- Near the end of its stroke an air piston slides over a fixed hollow ring. This seal, in the piston, then shuts off the main exhaust, and the trapped air brakes the piston.
- When the piston sets off again, supply air comes through the ring from behind the seal and must get past it freely.
- Ring: 5 mm outside diameter, with a nose tapering to 4 mm.
- Piston: a round groove of 8.6 mm diameter, 2.4 mm wide, starting 1.2 mm behind the face, in a 6.4 mm hole. The piston can sit 0.1 mm off the ring's axis.
- Allow for 12 bar across the seal, the unit's test pressure: 1.2 x 38 = 46 N along its axis.
- It runs onto the ring at up to 0.5 m/s, in filtered air without oil.
- Each cylinder has two, so 6,000 a year.

This seal has to hold air one way and let it past the other, so it doubles as a check valve. I use a U-shaped ring with its mouth towards the trapped air. That air presses the inner lip onto the cushion ring. Supply air from behind meets the sloping back of the same lip and lifts it.

It is moulded in NBR, which is elastic enough for a lip that opens and closes at every stroke.

The lip's free bore is 4.6 mm, a grip of 0.2 mm a side on the 5 mm ring, so it still closes with the piston 0.1 mm off axis. The ring's 4 mm nose enters without catching it. At the heel the bore is 5.4 mm, clear of the ring, which leaves the supply air a way to the lip.

The outer lip is 9 mm across in the 8.6 mm groove, so it seals there too. The solid heel, 1.1 mm thick, takes the 46 N against the groove's rear wall. At 2.2 mm high the seal has 0.2 mm of play in its groove.

The part in OpenSCAD (millimetres):

```openscad
// Cushion seal. Its lip closes on the cushion ring under the trapped air, and lifts for the supply.

$fn = 96;

CUSHION_D = 5;
LIP_GROOVE_D = 8.6;

rim = LIP_GROOVE_D / 2 + 0.2;
lip = CUSHION_D / 2 - 0.2;

// A round piece from its (radius, z) outline.
module turned(outline) {
    rotate_extrude()
        polygon(outline);
}

turned([
    [lip + 0.4, 0],
    [LIP_GROOVE_D / 2, 0],
    [rim, 2.2],
    [rim - 0.8, 2.2],
    [rim - 0.85, 1.1],
    [lip + 0.85, 1.1],
    [lip + 0.8, 2.2],
    [lip, 2.2],
    [lip, 1.9]
]);
```
